- Covers four AA cells in the back of a toy robot. Only a tool may open it, and the screw must stay with the door.
- Datum: middle of the opening, on the seat 2 mm under the outer skin.
- Opening: 60 mm wide, 55.2 mm high. On the left it widens to x −32 over a height of 24 mm; beyond that edge there is free space under the 2 mm skin.
- Screw: x 34.4, M2.5, 10 mm long, threaded only over its last 3.5 mm; neck 1.8 mm, head 5 × 2.1 mm. A recess 8.5 mm wide and 2.3 mm deeper than the seat surrounds it.
- Cells: their backs lie 1.1 mm below the seat.
- Must hold 92 g of cells in drops from 0.9 m.
- Yearly need: 100,000.

One hook and one screw are enough if the hook is wide. It spans 22 mm, is 1.4 mm thick and reaches 2 mm under the skin at the left, so the door tilts in and a single screw locks it.

The screw's eye is 2.05 mm: smaller than the M2.5 thread, larger than the 1.8 mm neck. The thread is driven through once, and afterwards the neck turns and slides freely but can't fall out. The ear around it drops 2.3 mm into the recess, which sinks the head below the surface.

The plate is 2 mm ABS, injection moulded, with 0.15 mm of play all round and edges tapered by 3°. Two ribs on the inside, 0.6 mm high, stop 0.5 mm short of the cells and keep them down in a fall. Four low ridges outside give a finger some grip.

The model, in CadQuery:

```python
"""Battery door."""

import math
import cadquery as cq

DRAFT = 1
FINE_DRAFT = 0.5  # the well for the screw's head
RIB = 1.2
WELL_D, TUBE_D = 5.4, 8.2  # the well for a screw's head, and its wall
CHEST_BACK = 30
CELL_D = 14.3
BAY_W = 60
BAY_H = 55.2
BAY_FLOOR = 12.6
CELL_DEPTH = BAY_FLOOR + CELL_D / 2
DOOR_T, DOOR_PLAY, DOOR_SEAT = 2, 0.15, CHEST_BACK - 2
HOOK_W, HOOK_X, HOOK_L, HOOK_T, HOOK_PLAY = 24, 32, 2, 1.6, 0.2
DOOR_SCREW_X, DOOR_SINK, DOOR_EAR_T = 34.4, 2.3, 1.8
DOOR_EYE = 2.05


def tan(degrees):
    return math.tan(math.radians(degrees))


def post(d, z0, z1, at=(0, 0), draft=FINE_DRAFT):
    """A drafted boss or well: d across at its tip z1, growing toward its root z0."""
    h = abs(z1 - z0)
    root, direction = cq.Vector(at[0], at[1], z0), cq.Vector(0, 0, z1 - z0)
    return cq.Workplane(obj=cq.Solid.makeCone(d / 2 + h * tan(draft), d / 2, h, root, direction))


def door_outline(grow=0):
    x, y = BAY_W / 2 + grow, BAY_H / 2 + grow
    hook_x, hook_y = HOOK_X + grow, HOOK_W / 2 + grow
    ear_r = (TUBE_D + 0.3) / 2 + grow
    return (
        cq.Workplane("XY")
        .moveTo(DOOR_SCREW_X, -ear_r)
        .threePointArc((DOOR_SCREW_X + ear_r, 0), (DOOR_SCREW_X, ear_r))
        .lineTo(x, ear_r)
        .lineTo(x, y)
        .lineTo(-x, y)
        .lineTo(-x, hook_y)
        .lineTo(-hook_x, hook_y)
        .lineTo(-hook_x, -hook_y)
        .lineTo(-x, -hook_y)
        .lineTo(-x, -y)
        .lineTo(x, -y)
        .lineTo(x, -ear_r)
        .close()
    )


def door_well():
    return post(WELL_D, DOOR_T, DOOR_EAR_T - DOOR_SINK, (DOOR_SCREW_X, 0))


door = door_outline(-DOOR_PLAY).extrude(DOOR_T, taper=3)

# the hook goes under the back wall; the screw's head sinks into the ear
hook = (
    cq.Workplane("XZ")
    .polyline([
        (-HOOK_X + 2.2, 0),
        (-HOOK_X + DOOR_PLAY, 0),
        (-HOOK_X + DOOR_PLAY, -HOOK_PLAY),
        (-HOOK_X - HOOK_L, -HOOK_PLAY),
        (-HOOK_X - HOOK_L, 0.3 - HOOK_T),
        (-HOOK_X - HOOK_L + 0.5, -HOOK_T),
        (-HOOK_X + 2, -HOOK_T),
    ])
    .close()
    .extrude(HOOK_W / 2 - 1, both=True)
)
eye = cq.Workplane("XY").center(DOOR_SCREW_X, 0).circle(DOOR_EYE / 2).extrude(-DOOR_SINK)
door = (
    door.union(hook)
    .union(post(TUBE_D - 0.2, 0, -DOOR_SINK, (DOOR_SCREW_X, 0), DRAFT))
    .cut(door_well())
    .cut(eye)
)

# keep the cells down
ribs = (
    cq.Workplane("YX")
    .rarray(30, 1, 2, 1)
    .rect(RIB, BAY_W - 4)
    .extrude(DOOR_SEAT - (CELL_DEPTH + CELL_D / 2 + 0.5), taper=DRAFT)
)

# finger grip
grip = (
    cq.Workplane("XY", origin=(BAY_W / 2 - 8, 0, DOOR_T))
    .rarray(2.4, 1, 4, 1)
    .slot2D(16, 1.2, 90)
    .extrude(0.4, taper=15)
)

result = door.union(ribs).union(grip)
```
